A flat live plate faces a wafer shelf inside a round vacuum chamber and drives the discharge between them at 13.56 MHz. The chamber's bore is 120 mm and runs 212 from its front rim to the rear cap. The plate's lower face lies 11.5 above the axis, 28 over the shelf, and must cover a 100 mm wafer centred 91 behind the rim. At 20 to 60 Pa a gap of 3 or less to earthed metal stays dark; it must not fall under 2. A rib 24 wide, with M4 threads on the centre line 60, 96, 132 and 168 behind the rim, holds the plate from above and carries off up to 75 W. Oxygen and argon plasma touch it, and it comes out through the door for cleaning. Volume: 120 a year.

With no air to cool it, the plate has to lead its heat sideways to the rib. That and the oxygen plasma point to aluminium: 6061, 5 thick, laser-cut, then drilled and countersunk, and left bare.

The round wall sets the width. At 110 the upper corners lie √(55² + 16.5²) = 57.4 from the axis, which leaves 2.6 to the wall, between the limits of 2 and 3. The length is 191. The plate starts 18 behind the rim and ends 3 before the cap, so the rear gap stays dark too, and it reaches well past the wafer at both ends.

Four M4 holes lie on the centre line and are countersunk in the lower face, so the heads do not stand into the discharge. Corners are rounded to 2. The plate weighs 0.28 kg.

The model, in build123d:

```python
"""Upper electrode. The live plate. Origin: the middle of its lower front edge."""

from build123d import *

UP = (0, 0, 1)
REAR = (0, 1, 0)
RIGHT = (1, 0, 0)
ON_FACE = (Align.CENTER, Align.CENTER, Align.MIN)
CLEAR = {3: 3.4, 4: 4.5, 5: 5.5, 6: 6.6}
CASE = 500
PANEL_SET_BACK = 2
PANEL_OUT = CASE / 2 - PANEL_SET_BACK
RIM_PROUD = 8
RIM_Y = -PANEL_OUT - RIM_PROUD
CHAMBER_L = 214
CAP_Y = RIM_Y + CHAMBER_L
CAP_SPIGOT = 2
CAP_IN = CAP_Y - CAP_SPIGOT
ELECTRODE_T, ELECTRODE_FRONT = 5, RIM_Y + 18
UPPER_W = 110
DARK_SPACE = 3  # too narrow for a glow
CERAMIC_T = 6
CARRIER_T = 18
CARRIER_REAR = CAP_IN - CERAMIC_T
CARRIER_FRONT = CARRIER_REAR - CARRIER_T
UPPER_SCREWS = [CARRIER_FRONT - 20 - 36 * k for k in range(4)]


def at(point, way=UP, across=None):
    """The place at point whose z axis points along way."""
    return Plane(origin=point, x_dir=across or (REAR if way[0] else RIGHT), z_dir=way).location


def drill(points, way, d, depth):
    """Holes in the part being built, entering at points along way."""
    with Locations(*[at(p, way) for p in points]):
        Cylinder(d / 2, depth, align=ON_FACE, mode=Mode.SUBTRACT)


def countersink(points, way, m, depth):
    """For ISO 10642 heads."""
    drill(points, way, CLEAR[m], depth)
    with Locations(*[at(p, way) for p in points]):
        Cone(1.12 * m, m / 2, 0.62 * m, align=ON_FACE, mode=Mode.SUBTRACT)


with BuildPart() as plate:
    with BuildSketch():
        RectangleRounded(UPPER_W, CAP_IN - DARK_SPACE - ELECTRODE_FRONT, 2, align=(Align.CENTER, Align.MIN))
    extrude(amount=ELECTRODE_T)
    countersink([(0, y - ELECTRODE_FRONT, 0) for y in UPPER_SCREWS], UP, 4, ELECTRODE_T)

result = plate.part
```
